- Driven spur gear in the oil-filled gearbox of a robot's forearm. It turns a long 30 mm shaft.
- Mate: a pinion of module 2 with 50 teeth, 16 mm wide, at a centre distance of 120 mm.
- Datum: the gear's front face, which rests on a circlip on the shaft, level with the pinion's front face.
- The shaft has a seat for a 5 mm key, 12 mm long, with its middle 7 mm behind the datum.
- Another gear turns 30 mm behind the datum, at a speed of its own.
- Peak torque 13.6 N m, 2,060 rpm, both ways.
- It goes on from the rear, and must not creep or rattle on the shaft.
- The shop can't grind gear teeth.
- 1,000 a year.

The centre distance fixes the count: 2 × 120 / 2 - 50 = 70 teeth, with a 140 mm pitch circle. The tooth force is small, 13.6 / 0.070 = 194 N, but the rim runs at 15 m/s, so form and finish matter more than strength.

As the teeth can't be ground after hardening, distortion has to stay low. I turn the gear from quenched and tempered 42CrMo4, finish-hob it, and harden the teeth by induction, which heats only the rim. The bore is ground last, so it runs true to the teeth.

The rim is 16 mm wide like the pinion. Behind it stands a 50 mm hub, 12 mm long, which makes 28 mm in all and leaves 2 mm to the next gear. The hub is there for an M5 set screw, opposite the key. It presses the gear on the shaft and takes up the play.

CAD program (CadQuery, mm):

```python
"""Bend gear. It turns about z; its front face, the datum, lies at z = 38, and the hub points to -z."""

import math
import cadquery as cq


def polar(r, angle):
    return r * math.cos(math.radians(angle)), r * math.sin(math.radians(angle))


KEY = 5
KEY_RISE = 2.3
LEAD_IN = 0.5
BACKLASH = 0.12
WHEEL_COUNT = 70
MODULE = 2
HUB_Z, RIM_Z, FRONT_Z = 10, 22, 38
HUB, BORE = 50, 30
TAP, TAP_DEPTH, TAP_Z = 5, 13, 16


def tooth_angle(module, count, r):
    """Half the angle that an involute tooth of 20 degrees takes up at radius r."""
    pitch, pressure = module * count / 2, math.radians(20)
    here = math.acos(min(pitch * math.cos(pressure) / r, 1))
    return math.degrees((math.pi * module / 2 - BACKLASH) / (2 * pitch) + math.tan(pressure) - pressure - math.tan(here) + here)


def hob(m, count, z0, z1):
    """A spur gear's toothed disc; a tooth stands on +x."""
    pitch = m * count / 2
    root, tip = pitch - 1.25 * m, pitch + m
    foot = max(pitch * math.cos(math.radians(20)), root + 0.4 * m)
    flank = [(root, tooth_angle(m, count, foot) + math.degrees(0.1 * m / root))]
    flank += [(r, tooth_angle(m, count, r)) for r in (foot, (foot + tip) / 2, tip)]

    outline = cq.Workplane("XY", origin=(0, 0, z0)).moveTo(*polar(root, flank[0][1] - 360 / count))
    for k in range(count):
        middle = 360 * k / count
        rising = [polar(r, middle - a) for r, a in flank]
        falling = [polar(r, middle + a) for r, a in flank]
        outline = (
            outline.lineTo(*rising[0])
            .lineTo(*rising[1])
            .threePointArc(rising[2], rising[3])
            .lineTo(*falling[3])
            .threePointArc(falling[2], falling[1])
            .lineTo(*falling[0])
        )
    return outline.close().extrude(z1 - z0)


hub = cq.Workplane("XY", origin=(0, 0, HUB_Z)).circle(HUB / 2).extrude(RIM_Z - HUB_Z)
bore = cq.Workplane("XY", origin=(0, 0, HUB_Z)).circle(BORE / 2).extrude(FRONT_Z - HUB_Z)

# the toothed wheel on its hub, with a lead-in on the hub and at both ends of the bore
gear = (
    hob(MODULE, WHEEL_COUNT, RIM_Z, FRONT_Z)
    .union(hub)
    .cut(bore)
    .faces("<Z")
    .edges()
    .chamfer(LEAD_IN)
    .faces(">Z")
    .edges(cq.selectors.BoxSelector((-BORE, -BORE, FRONT_Z - 1), (BORE, BORE, FRONT_Z + 1), boundingbox=True))
    .chamfer(LEAD_IN)
)

# a keyway on +x through the hub
keyway = (
    cq.Workplane("XY", origin=(0, 0, HUB_Z))
    .box(BORE / 2 + KEY_RISE, KEY, FRONT_Z - HUB_Z, centered=(False, True, False))
)

# the set screw's hole, from -x into the bore
tap = cq.Workplane("YZ", origin=(-HUB / 2, 0, TAP_Z)).circle(TAP / 2).extrude(TAP_DEPTH)

result = gear.cut(keyway).cut(tap)
```
